Floor of an indoor robot, underside 28 mm above ground; 50 a year. Origin midway between the drive wheels, x across, y rearward.

- Skirt around it: 632 × 482 inside, ends R316 about the origin.
- Wheels 170 × 45 at x = ±212. Their 103 mm brakes reach in to x = ±111 and sink to 25 above ground.
- Castors at (±123, −210) and (±123, 194) sweep R50; the front pair also shifts ±5 in y.
- M4 from above: battery tray 150 × 90 about (0, 15); motor driver 100 × 88 about (0, −138), cooled here; lidar bracket (±22, −209).
- Screws from below, M4 unless noted: side frames, in 5.5 holes, x = ±114, y = −146, −134, 74, set screw −120; skirt (±228, ±176), (±206, ±223); fascia (±132, −272); rear castor brackets, M5, 154 × 44 about each castor, long side along the deck's posts at (±150, 156)–(±96, 232).
- Straps 25 wide at x = ±55, y = 15 ± 66, round the 4.6 kg battery.
- Lidar at (0, −270): screws 40 × 40 and plug, from below.

Nearly everything here is a hole in one plane, so I cut it by laser from flat 6061 and only tap afterwards. Aluminium also spreads the motor driver's heat. At 4 mm an M4 thread has more than five turns, so the tray, driver and lidar bracket need no nuts underneath.

The outline is 628 × 478 mm, 2 mm inside the skirt. Each wheel bay has two steps. The inner part, 68 mm long from x = 106, lets the brake sink through the plate. From x = 184 the bay is 168 mm long and widens toward the edge, round the tyre.

The castor openings are 112 mm, 6 mm clear of the sweep, most of which the front pair's shift uses up, and leave a rim of about 15 mm at the front. A 56 mm square hatch under the lidar admits its screws and plug. Four slots of 32 × 5 mm pass the battery straps.

The part in build123d (millimetres):

```python
"""Base plate. z = 0 is its underside, 28 above ground."""

import math
from build123d import *

SIDES = {"left": 1, "right": -1}  # the robot's own sides, along x
QUADRANTS = [(1, -1), (-1, -1), (1, 1), (-1, 1)]
CLEARANCE = {2.5: 2.7, 3: 3.4, 4: 4.5, 5: 5.5, 6: 6.6}
HALF_WIDTH, END_R, CORNER_R = 225, 300, 90
DECK_HOLES = [(150, 156), (96, 232)]  # one pair, repeated at each corner
CORNER = (HALF_WIDTH - CORNER_R, math.sqrt((END_R - CORNER_R) ** 2 - (HALF_WIDTH - CORNER_R) ** 2))  # the middle of a corner's arc
LUG_R, LUG_ANGLES = 94, (9, 41)  # about each corner
FASCIA_LUG = ((132, -272), -64)
PLATE_T = 4
BASE_OUT = 14  # offset from the deck's outline
WHEEL_BAY = [(106, 34, 8), (184, 34, 8), (184, 84, 8), (256, 166)]  # corners of the cut-out, behind the axle; the brake dips into its inner part
LIDAR_HATCH = 56
CASTOR_X, CASTOR_Y = [(a + b) / 2 for a, b in zip(*DECK_HOLES)]  # midway between a pair of posts
FRONT_CASTOR_Y = -210
BRACKET_TURN = math.degrees(math.atan2(DECK_HOLES[1][1] - DECK_HOLES[0][1], DECK_HOLES[1][0] - DECK_HOLES[0][0]))
CASTOR_OPENING = 112
BRACKET_FOOT_HOLES = (154, 44)
PIVOT = (-120, 100)
SIDE_X = 114
SIDE_TOP_Y = (-232, -163, -30, 156)
SIDE_FOOT_Y = (-146, -134, 74)
BATTERY, BATTERY_Y = (190, 130, 135), 15  # 48 cells of 26650 in two layers
TRAY_SCREWS = (150, 90)
STRAP_X = 55
STRAP_W = 25
STRAP_T = 1.2
LIDAR_Y = -270
LIDAR_LEG_Y = 42
LIDAR_FOOT_SCREWS = [(x, LIDAR_LEG_Y + 19) for x in (-22, 22)]
DRIVER_Y = -138
DRIVER_SCREWS = (100, 88)


def grid(span):
    """The four corners of a rectangle about the origin."""
    return [(sx * span[0] / 2, sy * span[1] / 2) for sx, sy in QUADRANTS]


def polar(radius, angle):
    return radius * math.cos(math.radians(angle)), radius * math.sin(math.radians(angle))


def outline(corners):
    """A face through corners (x, y) or (x, y, radius)."""
    with BuildSketch() as face:
        Polygon(*[c[:2] for c in corners], align=None)
        for x, y, radius in (c for c in corners if len(c) == 3):
            fillet(face.vertices().sort_by_distance((x, y, 0))[0], radius)
    return face.sketch


def circles(holes):
    """A pattern of holes, given as (diameter, places)."""
    with BuildSketch() as pattern:
        for d, places in holes:
            with Locations(*places):
                Circle(d / 2)
    return pattern.sketch


def plan(out=0):
    """The deck's outline, offset by out: two straight sides, and ends that are arcs about the middle."""
    with BuildSketch() as face:
        Circle(END_R + out)
        Rectangle(2 * (HALF_WIDTH + out), 3 * END_R, mode=Mode.INTERSECT)
        fillet([v for v in face.vertices() if abs(v.Y) > 1], CORNER_R + out)
    return face.sketch


def bracket_places():
    """Each rear castor's bracket on the base plate, its x along the line through its two posts."""
    return [Location((sx * CASTOR_X, sy * CASTOR_Y, 0), math.degrees(math.atan2(sy * polar(1, BRACKET_TURN)[1], sx * polar(1, BRACKET_TURN)[0]))) for sx, sy in QUADRANTS[2:]]


BRACKET_FEET = [tuple((place * Pos(*hole)).position)[:2] for place in bracket_places() for hole in grid(BRACKET_FOOT_HOLES)]
LUGS = [Location((sx * CORNER[0], sy * CORNER[1], 0), math.degrees(math.atan2(sy * y, sx * x))) * Pos(LUG_R) for sx, sy in QUADRANTS for x, y in (polar(1, a) for a in LUG_ANGLES)]
LUG_SCREWS = [tuple(place.position)[:2] for place in LUGS]
FASCIA_SCREWS = [(side * FASCIA_LUG[0][0], FASCIA_LUG[0][1]) for side in SIDES.values()]
DRIVER_FEET = [(x, DRIVER_Y + y) for x, y in grid(DRIVER_SCREWS)]
LIDAR_FEET = [(x, LIDAR_Y + y) for x, y in LIDAR_FOOT_SCREWS]
TRAY_FEET = [(x, BATTERY_Y + y) for x, y in grid(TRAY_SCREWS)]
SIDE_TOPS, SIDE_FEET, SHAFT_SCREWS = [[(side * SIDE_X, y) for side in SIDES.values() for y in row] for row in (SIDE_TOP_Y, SIDE_FOOT_Y, PIVOT[:1])]
BASE_TAPS = {4: [*TRAY_FEET, *DRIVER_FEET, *LIDAR_FEET]}
FRONT_CASTORS = [(side * CASTOR_X, FRONT_CASTOR_Y) for side in SIDES.values()]
REAR_CASTORS = [(side * CASTOR_X, CASTOR_Y) for side in SIDES.values()]
STRAP_Y = BATTERY[1] / 2 + STRAP_T / 2

bay, bay_r, mouth_y = [*WHEEL_BAY, *[(x, -y, *radius) for x, y, *radius in reversed(WHEEL_BAY)]], WHEEL_BAY[0][2], WHEEL_BAY[-1][1]
with BuildPart() as plate:
    with BuildSketch() as flat:
        add(plan(BASE_OUT))
        for side in SIDES.values():
            add(outline([(side * x, *rest) for x, *rest in bay]), mode=Mode.SUBTRACT)
        fillet([v for v in flat.vertices() if abs(v.X) > HALF_WIDTH + BASE_OUT - 0.1 and abs(v.Y) < mouth_y - 10], bay_r)
        with Locations(*FRONT_CASTORS, *REAR_CASTORS):
            Circle(CASTOR_OPENING / 2, mode=Mode.SUBTRACT)
        with Locations((0, LIDAR_Y)):  # way in for the lidar's screws and plug
            RectangleRounded(LIDAR_HATCH, LIDAR_HATCH, 8, mode=Mode.SUBTRACT)
        with Locations((0, BATTERY_Y)), Locations(*grid((2 * STRAP_X, 2 * STRAP_Y))):
            SlotOverall(STRAP_W + 7, 5, mode=Mode.SUBTRACT)
        add(circles([(CLEARANCE[5], BRACKET_FEET + SIDE_FEET + SHAFT_SCREWS), (CLEARANCE[4], LUG_SCREWS + FASCIA_SCREWS), *BASE_TAPS.items()]), mode=Mode.SUBTRACT)
    extrude(amount=PLATE_T)

result = plate.part
```
